A toy robot needs a decorated cover over the front of its waist that also keeps a push button in place. Measured from the hip axis at mid-body (y up, z forward), it sits on the waist's face at z 27, which has two 2.7 mm holes at x ±11, y 36, and its upper part shows through a chest opening about 33 mm wide at y 45 and 34.5 mm wide at its top edge, y 60.8. The 7 mm button at y 38 has a 9.2 mm flange whose front lies at z 32.5, moves back 0.3 mm and must survive a 70 N pull, while a gearbox stands behind the panel's edge on the toy's own right (−x) with its front at z 31 from y 50.5 upward; 60,000 are needed a year.

The panel is a hollow ABS moulding with 2 mm walls, 1.3 mm where the front steps forward between y 45 and 47. It is grey right through, so it needs no paint.

Its front lies at z 35 over the waist. That puts the inner face at z 33, 0.5 mm in front of the button's flange: the button moves freely but cannot leave. The hole is 7.4 mm, so the flange overlaps it by 0.9 mm all round. A 70 N pull shears the 1.2 mm flange at about 70/(π × 7 × 1.2) = 2.7 MPa.

Higher up the face slopes forward to z 40 to show through the chest. The outline keeps at least 0.25 mm from the opening's edge. Above y 47 the rim is cut back to z 31.5, which clears the gearbox by 0.5 mm.

Two 2.6 mm pegs locate the panel for cementing. Ribs, rivets and bars all rise forward, the way the mould opens.

The part in FreeCAD (millimetres):

```python
"""Waist panel."""

import math
import FreeCAD as App
import Part
from FreeCAD import Vector

WALL = 2
DRAFT = 0.7
SKIN = 0
ROOM = -WALL
WAIST_TOP = 45
WAIST_Z = 27
BUTTON_Y = 38
BUTTON_D = 7
PANEL_PEGS = [(-11, 36), (11, 36)]


def rect(x0, y0, x1, y1):
    """An outline is a list of corners (x, y) or (x, y, radius)."""
    return [(x0, y0), (x1, y0), (x1, y1), (x0, y1)]


def centred(x, y, w, h):
    return rect(x - w / 2, y - h / 2, x + w / 2, y + h / 2)


def flipped(outline):
    return [(-x, *rest) for x, *rest in reversed(outline)]


def pair(outline):
    return [outline, flipped(outline)]


def corners(outline, grow=0):
    """The outline moved out by grow: start, apex, end and weight of each corner's arc."""
    spots, found = [Vector(p[0], p[1], 0) for p in outline], []
    for k, spot in enumerate(spots):
        before = (spot - spots[k - 1]).normalize()
        after = (spots[(k + 1) % len(spots)] - spot).normalize()
        turn = math.atan2(before.cross(after).z, before.dot(after))
        outward = (before + after).normalize().cross(Vector(0, 0, 1))
        apex = spot + outward * (grow / math.cos(turn / 2))
        radius = outline[k][2] if len(outline[k]) > 2 else 0
        reach = max(radius + (grow if turn > 0 else -grow), 0.2) * math.tan(abs(turn) / 2) if radius else 0
        found.append((apex - before * reach, apex, apex + after * reach, math.cos(turn / 2)))
    return found


def contour(outline, z=0, grow=0):
    arcs, up, edges = corners(outline, grow), Vector(0, 0, z), []
    for (start, apex, end, weight), (onward, *_) in zip(arcs, arcs[1:] + arcs[:1]):
        if (end - start).Length > 1e-6:
            middle = ((start + end) * 0.5 + apex * weight) * (1 / (1 + weight))
            edges.append(Part.Arc(start + up, middle + up, end + up).toShape())
        edges.append(Part.LineSegment(end + up, onward + up).toShape())
    return Part.Wire(edges)


def block(outline, z0, z1, grow=0, draft=DRAFT):
    """The outline at z0, drawn to z1; it narrows on the way, or widens if the draft is negative."""
    top_grow = grow - abs(z1 - z0) * math.tan(math.radians(draft))
    return Part.makeLoft([contour(outline, z0, grow), contour(outline, z1, top_grow)], True, True)


def pin(x, y, d, z0, z1, draft=DRAFT):
    """A round pin of diameter d at z0, drawn to z1."""
    height = z1 - z0
    return Part.makeCone(d / 2, d / 2 - height * math.tan(math.radians(draft)), height, Vector(x, y, z0))


def swept_x(profile, x0, x1):
    """A profile of (y, z) corners drawn along X."""
    points = [Vector(x0, y, z) for y, z in profile]
    return Part.Face(Part.makePolygon(points + points[:1])).extrude(Vector(x1 - x0, 0, 0))


def clipped(shapes, body):
    """What lies of the shapes inside the body."""
    return [solid for shape in shapes for solid in shape.common(body).Solids]


PANEL = [(-15.4, 29.7, 1), (15.4, 29.7, 1), (17, 60.5, 1), (-17, 60.5, 1)]


def panel_body(grow):
    slope = swept_x([(20, WAIST_Z - 2), (70, WAIST_Z - 2), (70, 40 + grow), (58, 40 + grow),
                     (47, 37.4 + grow), (45, 35 + grow), (20, 35 + grow)], -30, 30)
    return clipped([block(PANEL, WAIST_Z + min(grow, 0), 45, grow)], slope)[0]


def panel_step():
    """Above the waist its rim stands clear of the arm's gearbox."""
    return block(rect(-25, WAIST_TOP + 2, 25, 66), WAIST_Z - 1, WAIST_Z + 4.5)


def make_waist_panel():
    panel = panel_body(SKIN)
    raised = [block(centred(0, 49 + 2.1 * k, 9.5, 1.3), 33, 45, draft=0) for k in range(4)]
    raised += [pin(x, 57.5, 1.6, 33, 45) for x in (-13, 13)]
    panel = panel.fuse(clipped(raised, panel_body(0.6))).removeSplitter()

    outlines = pair([(4.6, 33), (6.4, 33), (6.4, 38), (13, 42), (13, 43.4), (9.5, 43.4), (4.6, 40)])
    outlines.append(rect(-6.4, 30.8, 6.4, 32.2))
    panel = panel.fuse([block(o, 34, 35.6, draft=5) for o in outlines]).removeSplitter()

    # rivets
    rivets = [pin(s * x, y, 1.5, 34, 35.6, 15) for s in (1, -1) for x, y in ((10.8, 37.6), (12.4, 35), (10.8, 32.4))]
    panel = panel.fuse(rivets).removeSplitter()

    # ribs beside the button
    ribs = [block(o, 34, 35.9, draft=5) for y in (33.8, 35.4, 37) for o in pair(centred(6, y, 3.4, 1.1))]
    panel = panel.fuse(ribs).removeSplitter()

    panel = panel.cut([panel_body(ROOM), panel_step()]).removeSplitter()
    panel = panel.fuse([pin(x, y, 2.6, WAIST_Z - WALL, 34, -0.55) for x, y in PANEL_PEGS]).removeSplitter()
    button = Part.makeCylinder((BUTTON_D + 0.4) / 2, 10, Vector(0, BUTTON_Y, 30))
    return panel.cut(button).removeSplitter()


result = make_waist_panel()
Part.show(result)
```
